One piece hangs a pump motor and three circuit boards under a plastic hull's roof, and leads the motor's heat away. Datum: the motor's axis, x towards the hull's end.
- Motor: 25 mm pilot, four M4 on a 38 mm circle. It loses 15 W, and is pulled upward with 90 N by magnets that run 1 mm from the roof.
- Hull bosses, for 4.2 mm screws: (-21, ±86) and (76, ±16).
- Board standoffs, pressed into 4.2 mm holes: (-9, ±38), (-9, ±88), (69, ±38), (69, ±88), (56, ±23).
- Two cooling legs below, M4 at (12, ±98.5) and (52, ±98.5).
- Hull ribs 4 mm thick at y = ±26 reach out to x = -20.

Room: x from -30 to 84, y within ±103.4, end corners rounded by 20 mm. Dry. 2,000 a year.

Both heat and stiffness ask for a thick plate, and everything mounts on one level, so it can stay flat. I cut it by laser from 6 mm aluminium 5052, 110 x 205 mm, with all its holes in the same cut.

Half of the motor's 15 W flows some 70 mm to each leg through a section of about 100 x 6 mm. That costs about 6 K.

For stiffness I take the plate as a beam of 172 mm between the outer bosses, 85 mm wide beside the motor's hole. The 90 N bends it by 0.09 mm, small against the magnets' 1 mm gap.

Two notches, 8 mm wide and 11 mm deep, clear the hull's ribs. The corners at the hull's end have a 20 mm radius to follow the hull. The screw holes are 4.5 and 4.6 mm, which gives some play for a moulded hull.

CAD program (CadQuery, mm):

```python
"""Front frame."""

import cadquery as cq

TURBINE_X = 88
CLEAR_D = 4.6
WELL_RIB_Y = 26
STANDOFF_HOLE = 4.2
DECK_T = 6
DECK_X0 = 60
DECK_X1 = 170
FRONT_DECK_Y = 102.5
DECK_NOTCH_W, DECK_NOTCH_X = 8, 71  # clears a rib of the well
DECK_SCREWS = [(x, s * y) for x, y in ((67, 86), (164, 16)) for s in (-1, 1)]
FRONT_LEG_AT = (-120, 98.5)
FRONT_LEG_SCREWS = [(-20, 0), (20, 0)]
MOTOR_PILOT = 25
MOTOR_PCD = 38
SIDE_BOARD_AT = (-115, 63)
SIDE_BOARD_HOLES = [(x, y) for x in (-42, 36) for y in (-25, 25)]
BEACON_BOARD_X = -144
BEACON_BOARD_HOLES = [(0, -23), (0, 23)]


def frame_plate(half, corner, *holes):
    """Plate under the roof, about a turbine's axis; it carries that motor, and leads its heat to two legs."""
    notches = (
        cq.Workplane("XY")
        .pushPoints([(DECK_X0 - TURBINE_X, s * WELL_RIB_Y) for s in (-1, 1)])
        .rect(2 * (DECK_NOTCH_X - DECK_X0), DECK_NOTCH_W)
        .extrude(DECK_T)
        .edges("|Z")
        .fillet(2)
    )
    plate = (
        cq.Workplane("XY")
        .box(DECK_X1 - DECK_X0, 2 * half, DECK_T, centered=(False, True, False))
        .translate((DECK_X0 - TURBINE_X, 0, 0))
        .edges("|Z and >X")
        .fillet(corner)
        .edges("|Z and <X")
        .fillet(3)
        .cut(notches)
        .moveTo(0, 0)
        .circle(MOTOR_PILOT / 2 + 0.1)
        .cutBlind(DECK_T)
        .polarArray(MOTOR_PCD / 2, 45, 360, 4)
        .circle(2.25)
        .cutBlind(DECK_T)
    )
    for points, d in ((DECK_SCREWS, CLEAR_D), *holes):
        plate = (
            plate.pushPoints([(x - TURBINE_X, y) for x, y in points])
            .circle(d / 2)
            .cutBlind(DECK_T)
        )
    return plate


FRONT_LEGS = [(FRONT_LEG_AT[0], s * FRONT_LEG_AT[1]) for s in (-1, 1)]
FRONT_LEG_TOPS = [(x + a, y + b) for x, y in FRONT_LEGS for a, b in FRONT_LEG_SCREWS]
BOARD_POSTS = [(SIDE_BOARD_AT[0] + x, s * SIDE_BOARD_AT[1] + y) for s in (1, -1) for x, y in SIDE_BOARD_HOLES] + [(BEACON_BOARD_X + x, y) for x, y in BEACON_BOARD_HOLES]

result = frame_plate(FRONT_DECK_Y, 20, ([(-x, y) for x, y in BOARD_POSTS], STANDOFF_HOLE), ([(-x, y) for x, y in FRONT_LEG_TOPS], 4.5))
```
